A small robot's battery is changed by hand from behind, between the halves of a match. This part holds the pack and its power harness inside the torso's back wall. Sizes in mm: x left, y rearward, z up; the wall's inside is y=57.

- Battery: 34 wide, 105 high, 24 deep, 180 g; its rear face at y=56.2, where a sprung door presses it. Its leads need 6 above it.
- Wall opening: x=±21.8, z=22.9–135.1, with finger notches to x=±35 at z=46–68.
- Harness beside the battery: connector 5.2×10.2×16 and fuse holder 6.4×20×21, on two 3 mm wires that leave downward. It arrives finished.
- 2 mm tapping screws through the wall at (x,z) (±26.8,28), (±33,87.3), (±33,126.7).
- Boards reach back to y=29.6; a switch body fills x=−38.4 to −27.6, z=92–122.
- A fall loads the battery with 18 N in any direction.
- Three a year.

Cage, wire channel, finger notches and screw lugs all draw along y, so with some draft a two-part mould without slides could make them, but three a year don't pay for a mould. It is printed in PA12 with 1.4 mm walls.

The floor lies at y 32.2, which puts the battery's rear face at 56.2. The cage's outside, at 30.8, clears the boards by 1.2 mm. Across the bay lie the 34 mm pack, a 7.2 mm channel for connector and fuse, a 1.2 mm kerb between them, and 0.6 mm of play each side.

A block 8 mm wide stops the pack's upper end and leaves 6 mm beside it for the leads. The 18 N of a fall press on 7.4 × 24 mm, 0.1 MPa.

The harness is finished before it is fitted, so its 3.4 mm exit slot is open to the rim and the wires are laid in. Two small slots in the floor take a cable tie that grips them. The screw lugs are 7 mm deep, with 1.6 mm pilot holes.

The part in CadQuery (millimetres):

```python
"""Battery holder. A cage behind the shell's hatch, with room for the battery's leads and for two fingers."""

import cadquery as cq

SHEET = 1.2
PILOT_2 = 1.6
BACK = 57
BATTERY_L, BATTERY_W, BATTERY_T, BATTERY_Z, BATTERY_PLAY = 105, 34, 24, 76, 0.6
BAY_HALF_W, BAY_WALL, CHANNEL_W, LEAD_ROOM = 21.8, 1.4, 7.2, 6  # plug and fuse lie loose in a channel beside the battery, its leads in the room above it
BAY_LOW, BAY_STOP = (BATTERY_Z + i * (BATTERY_L / 2 + BATTERY_PLAY) for i in (-1, 1))
BAY_TOP = BAY_STOP + LEAD_ROOM
BATTERY_X, CHANNEL_X = BAY_HALF_W - BATTERY_PLAY - BATTERY_W / 2, CHANNEL_W / 2 - BAY_HALF_W
NOTCH_X, NOTCH_LOW, NOTCH_TOP, NOTCH_FLOOR = 35, 46, 68, 40  # for a finger on each side of the battery
PAD_FITTED = 2
BAY_FLOOR = BACK + SHEET - PAD_FITTED - BATTERY_T
POWER_WIRE, PIGTAIL_SLOT = 3, 3.4  # AWG 16, over its silicone
TIE_Z, TIE_W, TIE_T = 28, 2.5, 1
GUARD_X = 33
GUARD_Z = 107
GUARD_PITCH = 39.4
GUARD_SCREWS = [(i * GUARD_X, GUARD_Z + j * GUARD_PITCH / 2) for i in (-1, 1) for j in (-1, 1)]
HOLDER_SCREWS = [(i * 26.8, 28) for i in (-1, 1)]


def box(x0, x1, y0, y1, z0, z1, radius=0):
    """A block between two corners, its edges along y rounded."""
    block = cq.Workplane("XY").box(x1 - x0, y1 - y0, z1 - z0, centered=False).translate((x0, y0, z0))
    return block.edges("|Y").fillet(radius) if radius else block


def bay(start, end, grow):
    """The battery's hatch with its two finger notches."""
    w, radius = BAY_HALF_W + grow, 1 + grow
    edge = [
        (w, BAY_LOW - grow),
        (w, NOTCH_LOW - grow),
        (NOTCH_X + grow, NOTCH_LOW - grow),
        (NOTCH_X + grow, NOTCH_TOP + grow),
        (w, NOTCH_TOP + grow),
        (w, BAY_TOP + grow),
    ]
    return (
        cq.Workplane("XZ", origin=(0, end, 0))
        .polyline(edge + [(-x, z) for x, z in reversed(edge)])
        .close()
        .extrude(end - start)
        .edges("|Y exc (<X or >X or <Z or >Z)")
        .fillet(1)
        .edges("|Y and (<X or >X)")
        .fillet(radius + 4)
        .edges("|Y and (<Z or >Z)")
        .fillet(radius)
    )


w, wall, kerb = BAY_HALF_W, BAY_WALL, CHANNEL_W - BAY_HALF_W

holder = box(-w - wall, w + wall, BAY_FLOOR - wall, NOTCH_FLOOR - wall, BAY_LOW - wall, BAY_TOP + wall, 1 + wall)
holder = holder.union(bay(NOTCH_FLOOR - wall, BACK, wall))
for x, z in HOLDER_SCREWS + GUARD_SCREWS:
    holder = holder.union(box(min(x, 0) - 2.7, max(x, 0) + 2.7, BACK - 7, BACK, z - 3, z + 3, 2))

holder = holder.cut(box(-w, w, BAY_FLOOR, NOTCH_FLOOR, BAY_LOW, BAY_TOP, 1))
holder = holder.cut(bay(NOTCH_FLOOR, BACK, 0))
holder = holder.union(box(kerb, kerb + 1.2, BAY_FLOOR, BAY_FLOOR + 6, BAY_LOW, BAY_STOP - 12))  # a low kerb between battery and channel
holder = holder.union(box(w - 8, w, BAY_FLOOR, BACK, BAY_STOP, BAY_TOP))  # the battery's stop, beside its leads

for z in (BATTERY_Z - 26, BATTERY_Z + 26):
    holder = holder.cut(box(BATTERY_X - 11, BATTERY_X + 11, BAY_FLOOR - wall, BAY_FLOOR, z - 20, z + 20, 4))
holder = holder.cut(
    box(CHANNEL_X - PIGTAIL_SLOT / 2, CHANNEL_X + PIGTAIL_SLOT / 2, BAY_FLOOR, BACK, BAY_LOW - wall, BAY_LOW)
)  # open to the rim: the finished harness is laid in
for side in (-1, 1):  # for the tie that grips it
    x = CHANNEL_X + side * (POWER_WIRE + TIE_T + 0.5) / 2
    half_w, half_h = (TIE_T + 0.5) / 2, TIE_W / 2 + 0.5
    holder = holder.cut(box(x - half_w, x + half_w, BAY_FLOOR - wall, BAY_FLOOR, TIE_Z - half_h, TIE_Z + half_h))

holder = holder.cut(
    cq.Workplane("XZ", origin=(0, BACK, 0)).pushPoints(HOLDER_SCREWS + GUARD_SCREWS).circle(PILOT_2 / 2).extrude(6)
)

result = holder
```
